This pulley winds the cord of a spring-loaded ankle brace. It is one disc in a drum that is clamped together on a 5.98 mm shaft. Datum: the drum's axis, on the face of the flange below.

- Cord: 2 mm aramid, pull up to 560 N, on a 16 mm radius to its centre. 7 mm always lies on the rim, and 91 mm more must wind on in a single layer.
- The cord ends in a spliced eye, to be held without a knot or clamp. The eye needs a 6 mm round to lie on.
- Below lies a flat flange, 45 mm across. Above lies a disc whose face has open M2 holes at 16.5 and 20.7 mm radius; the cord must not touch them.
- The cord leaves leaning up to 4° toward that upper disc.
- Four M2.5 screws pass through: at 9 mm radius at 0°, 90° and 270°, and at 8 mm at 180°.
- Axial room: 4 mm.
- Light; 40 a year.

At a 16 mm radius the groove's floor is 30 mm across, and one turn takes 100 mm of cord. But on a round floor the cord's own way in to the bollard takes up the last 49° of that turn, so only 87 mm fits in one layer. 98 mm is needed: the last 11 mm would climb onto the cord beneath. So the floor is round for the first quarter turn only. Then it runs on at 17 mm radius about a centre 2 mm nearer the bollard, and rises to 19 mm from the axis. It ends in a horn of 3 mm radius, which carries the cord over its own way in: 101 mm fits before the two touch. The full pull comes only while the drum is locked, with less than 5 mm of the 91 mm wound on, so it still acts at 16 mm and loads the drum with 9.0 N m. The 91 mm of cord turns the drum 293°, where a round floor would take 326°. The designer of the flange below, whose rib ends the drum's travel, is asked to set that stop at 293°; at 326° slack cord would still climb. The groove is 2.4 mm wide, which leaves the cord 0.4 mm of play, and 1 mm where the floor stands highest. The flange below closes one side, so the pulley needs only one cheek.

That cheek is 1.4 mm thick and 44 mm across, which covers both rings of M2 holes, and the cord where the floor stands highest. It flares outward, so the leaning cord meets a slope and not an edge.

The eye lies round a 6 mm bollard on the screw at 90°, in a pocket of 5.2 mm radius. From there the cord turns round a 6 mm radius boss at the 0° screw and runs out onto the rim without a sharp bend. Both bosses are clamped by their own screws.

The blank is turned in 6061-T6, and floor, flare and pocket are milled from the open side. Tumbling smooths what the cord touches. Two 5.5 mm windows save weight; the risen floor and its wider cheek cost 2 g.

The model, in CadQuery:

```python
"""Cord pulley."""

import math
import cadquery as cq


def sin(angle):
    return math.sin(math.radians(angle))


def cos(angle):
    return math.cos(math.radians(angle))


def polar(radius, angle, centre=(0, 0)):
    return (centre[0] + radius * cos(angle), centre[1] + radius * sin(angle))


CLEAR = {2.5: 2.7, 3: 3.4, 4: 4.5}  # clearance hole for each thread
LEAD = 0.3  # lead-in of shafts and seats
CORD_D, CORD_R = 2, 16
GROOVE_W, CHEEK_D, CHEEK_T, CHEEK_LIP = 2.4, 44, 1.4, 0.4  # the cheek covers both rings of M2 holes in the disc above, and flares as the cord leans toward that disc
PULLEY_T = GROOVE_W + CHEEK_T
PULLEY_D = 2 * CORD_R - CORD_D
SEAT_D = 6
STACK_R = 9
STACK_KEY_R = 8
STACK_SCREWS = [polar(STACK_KEY_R if angle == 180 else STACK_R, angle) for angle in range(0, 360, 90)]
RATCHET_WINDOWS, RATCHET_WINDOW_D = [polar(8.2, angle) for angle in range(45, 360, 90)], 5.5
PULLEY_WINDOWS = RATCHET_WINDOWS[2:]  # those clear of the cord go through the whole stack
LEAD_AT, BOLLARD_AT = STACK_SCREWS[:2]  # the cord turns inward round one screw's boss, and its eye lies round the next
LEAD_R, BOLLARD_D, POCKET_R, HORN_R = PULLEY_D / 2 - STACK_R, 6, 5.2, 3
RISE = 2  # after a quarter turn the rim's centre lies so far toward the bollard, and the rim lifts the cord over its own way in


def turned(profile):
    """A turned piece, from the (diameter, z) points of its half section."""
    return (
        cq.Workplane("XZ")
        .polyline([(d / 2, z) for d, z in profile])
        .close()
        .revolve(360, (0, 0, 0), (0, 1, 0))
    )


def bearing_of(point, centre=(0, 0)):
    return math.degrees(math.atan2(point[1] - centre[1], point[0] - centre[0])) % 360


def toward_bollard(reach):
    """Where a line leaves a circle about the lead boss to touch one about the bollard; reach is the sum of their radii."""
    return bearing_of(BOLLARD_AT, LEAD_AT) - math.degrees(math.acos(reach / math.dist(LEAD_AT, BOLLARD_AT)))


def pulley_core():
    """What the cord lies on: the rising rim, the lead boss, the pocket round the bollard, and a rounded horn back to the rim."""
    start, wall = bearing_of(LEAD_AT), toward_bollard(LEAD_R + POCKET_R)
    rise_r, bollard_at = PULLEY_D / 2 + RISE, STACK_R - RISE  # both from the centre of the rising part
    horn_at = rise_r - HORN_R
    end = bearing_of(BOLLARD_AT) - math.degrees(math.acos((horn_at ** 2 + bollard_at ** 2 - (POCKET_R + HORN_R) ** 2) / (2 * horn_at * bollard_at)))
    horn = polar(horn_at, end, (0, RISE))
    mouth = bearing_of(horn, BOLLARD_AT)
    return (
        cq.Workplane("XY")
        .moveTo(*polar(LEAD_R, start, LEAD_AT))
        .threePointArc(polar(LEAD_R, (start + wall) / 2, LEAD_AT), polar(LEAD_R, wall, LEAD_AT))
        .lineTo(*polar(POCKET_R, wall + 180, BOLLARD_AT))
        .threePointArc(polar(POCKET_R, (wall + 180 + mouth) / 2, BOLLARD_AT), polar(POCKET_R, mouth, BOLLARD_AT))
        .threePointArc(polar(HORN_R, (mouth + 180 + end + 360) / 2, horn), polar(HORN_R, end, horn))
        .threePointArc(polar(rise_r, (end + 270) / 2, (0, RISE)), polar(rise_r, 270, (0, RISE)))
        .threePointArc(polar(PULLEY_D / 2, (270 + start + 360) / 2), polar(PULLEY_D / 2, start))
        .close()
        .extrude(PULLEY_T)  # up into the flared cheek
    )


CHEEK = [(2 * CORD_R, GROOVE_W), (CHEEK_D, PULLEY_T - CHEEK_LIP), (CHEEK_D, PULLEY_T)]

bollard = cq.Workplane("XY").center(*BOLLARD_AT).circle(BOLLARD_D / 2).extrude(GROOVE_W)
seat = turned([(0, 0), (SEAT_D + 2 * LEAD, 0), (SEAT_D, LEAD), (SEAT_D, PULLEY_T), (0, PULLEY_T)])

pulley = (
    turned([(0, GROOVE_W), *CHEEK, (0, PULLEY_T)])
    .union(pulley_core())
    .union(bollard)
    .cut(seat)
    .faces(">Z")
    .workplane(origin=(0, 0, 0))
    .pushPoints(STACK_SCREWS)
    .hole(CLEAR[2.5])
    .faces(">Z")
    .workplane(origin=(0, 0, 0))
    .pushPoints(PULLEY_WINDOWS)
    .hole(RATCHET_WINDOW_D)
)

result = pulley
```
